This rib stands inside a drone's plug-in tail fin, 22 to 25 mm from the root, where the fixed trailing part ends and the moving surface begins.

Measure aft from the root's leading edge, and up from the chord plane. At the rib the fin runs from 7 to 177 mm aft, with a symmetrical section 11% thick. Its skins are 0.9 mm thick with 0.2 mm of glue.

The rib carries an 8 mm carbon tube at 105 mm, a 4 mm dowel at 24 mm and the end of a 2 mm hinge rod at 140 mm, all on the chord plane. A servo tray butts against its outboard face, from 49 to 97 mm aft and from 0.6 mm below the plane to 5.4 above. A 2.5 mm cable must pass near 60 mm aft.

The rod loads it with up to 20 N, the servo with 57 N. Two ribs an aircraft, 200 a year.

Everything here is a flat outline with holes, so I laser-cut it from 3 mm plywood. That is light, glues well to tube, tray and skins, and needs no tool. Varnish keeps damp out.

The outline lies 1.1 mm inside the fin's surface. It is cut off about 164 mm aft, where the section becomes too thin to be useful. That still closes the fixed skins behind the hinge.

The holes are 8.2, 4.1 and 2.1 mm, which leaves a thin glue line. The tube's hole is the tightest, with 2.3 mm of wood above and below. At the hinge rod 2.5 mm remains, and 20 N on 2 by 3 mm is only 3.3 MPa.

The cable's slot, 12 by 4 mm, sits low, from 1.5 to 5.5 mm under the chord plane. It passes below the servo tray and keeps 2.6 mm of wood to the lower edge.

The model, in FreeCAD:

```python
"""Fin hinge rib. x runs aft from the root's leading edge and z up from the chord plane; y = 0 is the middle of the plywood, 23.5 mm from the root."""

import math
import FreeCAD as App
import Part
from FreeCAD import Vector

SKIN = 0.9
PLY = 3
BOND = 0.2
FIN = dict(span=304, lead=(0, 84), trail=(177, 177), thick=0.11, flap=(25, 301), hinge=(140, 0))
REAR_D = 8
FIN_DOWEL_X = 24
FIN_PLUG_X = 50
FIN_TUBE_X = 105
HINGE_D = 2


def edges_at(panel, y):
    share = y / panel["span"]
    return [a + (b - a) * share for a, b in (panel["lead"], panel["trail"])]


def foil_point(panel, y, u, side, grow=0):
    """A point of the four-digit NACA section at share u of the chord, on the upper (1) or lower (-1) side, grow outside the skin."""
    lead, trail = edges_at(panel, y)
    chord = trail - lead - 2 * SKIN

    def inside(u):
        half = 5 * (panel["thick"] - 2 * SKIN / chord) * (0.2969 * math.sqrt(u) - 0.126 * u - 0.3516 * u ** 2 + 0.2843 * u ** 3 - 0.1036 * u ** 4)
        return Vector(lead + SKIN + chord * u, 0, chord * side * half)

    along = (inside(u + 1e-4) - inside(u - 1e-4)).normalize() if u else Vector(0, 0, side)
    return inside(u) + Vector(-along.z, 0, along.x) * (side * (SKIN + grow))


def foil_side(panel, y, side, grow=0, end=1.0):
    return [foil_point(panel, y, end * (k / 14) ** 2, side, grow) for k in range(15)]


def outline(panel, y, grow=0, end=1.0):
    """The whole section; with end, cut off at that share of the chord."""
    points = foil_side(panel, y, 1, grow, end)[::-1] + foil_side(panel, y, -1, grow, end)[1:]
    curve = Part.BSplineCurve()
    curve.interpolate(Points=points, Parameters=[float(k) for k in range(len(points))])
    return Part.Wire([curve.toShape(), Part.makeLine(points[-1], points[0])])


def rib(panel, y, wide=PLY, holes=(), slots=(), end=0.93):
    """A rib with holes (x, z, diameter) and slots (x, z, length, height)."""
    face = Part.Face(outline(panel, y, -SKIN - BOND, end))
    face.translate(Vector(0, -wide / 2, 0))
    plate = face.extrude(Vector(0, wide, 0))
    for x, z, d in holes:
        plate = plate.cut(Part.makeCylinder(d / 2, 2 * wide, Vector(x, -wide, z), Vector(0, 1, 0)))
    for x, z, length, high in slots:
        slot = Part.makeBox(length, 2 * wide, high, Vector(x - length / 2, -wide, z - high / 2))
        corners = [e for e in slot.Edges if e.BoundBox.YLength > wide]
        plate = plate.cut(slot.makeFillet(min(high / 2.2, 6), corners))
    return plate


y = FIN["flap"][0]
tube, dowel, hinge = (FIN_TUBE_X, 0, REAR_D + 0.2), (FIN_DOWEL_X, 0, 4.1), (*FIN["hinge"], HINGE_D + 0.1)

result = rib(FIN, y, holes=[tube, dowel, hinge], slots=[(FIN_PLUG_X + 10, -3.5, 12, 4)])
Part.show(result)
```
